Please design the lid of a plug-in power supply, which is also its rear air outlet. Measure from the case's underside at the rear, mid-width: x across, y forward, z up. The case is 105 wide, 265 long and 40.8 high.

- Shelf strips fill the top corners outside x ±45.8 and above z 37.2.
- The tray's lips carry the lid at z 36, outside x ±46; M2.5 screws, here and below with thin 90° countersunk heads 4.1 wide and 0.8 high, at x ±48.7, y 49, 141 and 218. Tabs at y 0.8 take two more, at x ±48.5, z 19.5.
- The front plate's roof touches the lid at z 40; screws at x 1.5 and 40, y 260.5.
- A fan fills x -45.3 to -5.3, y 236 to 264, up to z 40.8, and must lift out with the lid on.
- A board 82 wide leaves the rear at z 4 to 6.

The fan's ring is 720 mm²; give the outlet at least 1.5 times that. Thumbs will press on it. Damp indoor air, 200,000 a year.

One pressing does both jobs: 0.8 mm DC01 steel from a progressive die, zinc plated. Folding the grille down from the top saves a separate rear piece.

Each side steps down at x 45.5 to a ledge whose top is at z 36.8, so it clears the strips by 0.3 mm. All ten screw holes are countersunk to keep heads flush.

The outlet has 30 windows of 10.1 x 5.1 in four rows, about 1,540 mm² or 2.1 times the fan's ring. The webs are 1.2 and 1.3 mm, wider than the sheet is thick, so they can be punched. The lower edge is folded 3 mm inward to stiffen the webs against a thumb. It ends at z 9, 3 mm above the board.

At the fan's corner the lid is cut away from x -4.5 outward and y 235 forward. That leaves 0.8 and 1 mm round the fan, which lifts out with every screw of the lid in place.

The part in FreeCAD (millimetres):

```python
"""Cover."""

import math

import FreeCAD as App
import Part
from FreeCAD import Vector

WIDTH, HEIGHT, LENGTH = 105, 40.8, 265
SHEET, BEND_R = 0.8, 0.5
SIDE = WIDTH / 2
BEND = BEND_R + SHEET
WALL_TOP = 36
STEP_X = 45.5
RELIEF, CORNER_R = 1, 1
FAN_CUT = (-4.5, 235)  # inner corner of the cover's cut-out
COVER_SLOT, COVER_NOTCH = (25, 259.5, 6, 2), (10.5, LENGTH, 6, 3)  # x, y, width, length
GRILLE_X, GRILLE_Z, GRILLE_ARCH = 51.3, (6.6, 35.6), (43, 9)
GRILLE_LIP = 3  # the grille's lower edge is folded inward, which stiffens it against a thumb
WINDOW, WINDOW_PITCH, WINDOW_Z = (10.1, 5.1), (11.4, 6.3), 14.2
WINDOWS = [((col - 3.5) * WINDOW_PITCH[0], WINDOW_Z + row * WINDOW_PITCH[1])
           for row in range(4) for col in range(8) if row < 3 or 0 < col < 7]
CLEAR = 2.9
HEAD = 4.1
LEDGE_SCREWS = [(side * 48.7, y) for side in (-1, 1) for y in (49, 141, 218)]
REAR_SCREWS = [(side * 48.5, 19.5) for side in (-1, 1)]
FRONT_SCREW_Y = 260.5
TOP_SCREWS = [(1.5, FRONT_SCREW_Y), (40, FRONT_SCREW_Y)]

flat, start = STEP_X - BEND, BEND + 0.5


def profile(corners):
    """Face through square corners, each given as a point and its bend radius."""
    edges, points = [], []
    for i, (corner, radius) in enumerate(corners):
        before, after = corners[i - 1][0], corners[(i + 1) % len(corners)][0]
        first = corner + (before - corner).normalize() * radius
        last = corner + (after - corner).normalize() * radius
        points += [first, last]
        if radius:
            middle = corner + (first + last - corner * 2) * (1 - math.sqrt(0.5))
            edges.append(Part.Arc(first, middle, last).toShape())
    for a, b in zip(points[1::2], points[2::2] + points[:1]):
        if not a.isEqual(b, 1e-6):  # adjoining bends leave no straight between them
            edges.append(Part.makeLine(a, b))
    return Part.Face(Part.Wire(Part.sortEdges(edges)[0]))


def rounded_box(length, width, height, corner, axis, radius):
    """Box with its edges along the axis rounded."""
    box = Part.makeBox(length, width, height, corner)
    edges = [e for e in box.Edges if abs(e.tangentAt(e.FirstParameter).dot(axis)) > 0.99]
    return box.makeFillet(radius, edges)


# half of the stepped top, mirrored
half = profile([(Vector(x, LENGTH, z), r) for x, z, r in (
    (0, HEIGHT, 0),
    (STEP_X, HEIGHT, BEND),
    (STEP_X, WALL_TOP + SHEET, BEND_R),
    (SIDE, WALL_TOP + SHEET, 0),
    (SIDE, WALL_TOP, 0),
    (STEP_X - SHEET, WALL_TOP, BEND),
    (STEP_X - SHEET, HEIGHT - SHEET, BEND_R),
    (0, HEIGHT - SHEET, 0),
)]).extrude(Vector(0, start - LENGTH, 0))
half = half.makeFillet(CORNER_R, [
    e for e in half.Edges
    if e.BoundBox.XMin > SIDE - 0.01 and e.BoundBox.YMax < start + 0.01
])
mirrored = half.mirror(Vector(0, 0, 0), Vector(1, 0, 0))

# the grille, folded down from the top
fold = profile([(Vector(-flat, y, z), r) for y, z, r in (
    (start, HEIGHT, 0),
    (0, HEIGHT, BEND),
    (0, GRILLE_Z[1], 0),
    (SHEET, GRILLE_Z[1], 0),
    (SHEET, HEIGHT - SHEET, BEND_R),
    (start, HEIGHT - SHEET, 0),
)]).extrude(Vector(2 * flat, 0, 0))
arch = Part.makeBox(
    2 * GRILLE_ARCH[0], 2 * SHEET, GRILLE_ARCH[1] + BEND, Vector(-GRILLE_ARCH[0], -SHEET, 0)
)
grille = rounded_box(
    2 * GRILLE_X, SHEET, GRILLE_Z[1] - GRILLE_Z[0],
    Vector(-GRILLE_X, 0, GRILLE_Z[0]), Vector(0, 1, 0), CORNER_R
).cut(arch)
lip_x = GRILLE_ARCH[0] - RELIEF
lip = profile([(Vector(-lip_x, y, z), r) for y, z, r in (
    (0, GRILLE_ARCH[1] + BEND, 0),
    (0, GRILLE_ARCH[1], BEND),
    (GRILLE_LIP, GRILLE_ARCH[1], 0),
    (GRILLE_LIP, GRILLE_ARCH[1] + SHEET, 0),
    (SHEET, GRILLE_ARCH[1] + SHEET, BEND_R),
    (SHEET, GRILLE_ARCH[1] + BEND, 0),
)]).extrude(Vector(2 * lip_x, 0, 0))
windows = [
    rounded_box(
        WINDOW[0], 2 * SHEET, WINDOW[1],
        Vector(x - WINDOW[0] / 2, -SHEET, z - WINDOW[1] / 2), Vector(0, 1, 0), 0.5
    )
    for x, z in WINDOWS
]
cover = half.multiFuse([mirrored, fold, grille, lip]).removeSplitter().cut(windows)

fan_cut = Part.makeBox(
    SIDE + FAN_CUT[0], LENGTH - FAN_CUT[1], HEIGHT - WALL_TOP,
    Vector(-SIDE, FAN_CUT[1], WALL_TOP)
)
cover = cover.cut(fan_cut)
for x, y, w, l in (COVER_SLOT, COVER_NOTCH):
    cover = cover.cut(rounded_box(
        w, l, 2 * SHEET, Vector(x - w / 2, y - l / 2, HEIGHT - SHEET), Vector(0, 0, 1), 0.5
    ))

down, inward = Vector(0, 0, -1), Vector(0, 1, 0)
screws = [(Vector(x, y, WALL_TOP + SHEET), down) for x, y in LEDGE_SCREWS]
screws += [(Vector(x, y, HEIGHT), down) for x, y in TOP_SCREWS]
screws += [(Vector(x, 0, z), inward) for x, z in REAR_SCREWS]
for point, direction in screws:
    cover = cover.cut(Part.makeCylinder(CLEAR / 2, SHEET, point, direction))
    cover = cover.cut(Part.makeCone(HEAD / 2, 0, HEAD / 2, point, direction))

result = cover.removeSplitter()
Part.show(result)
```
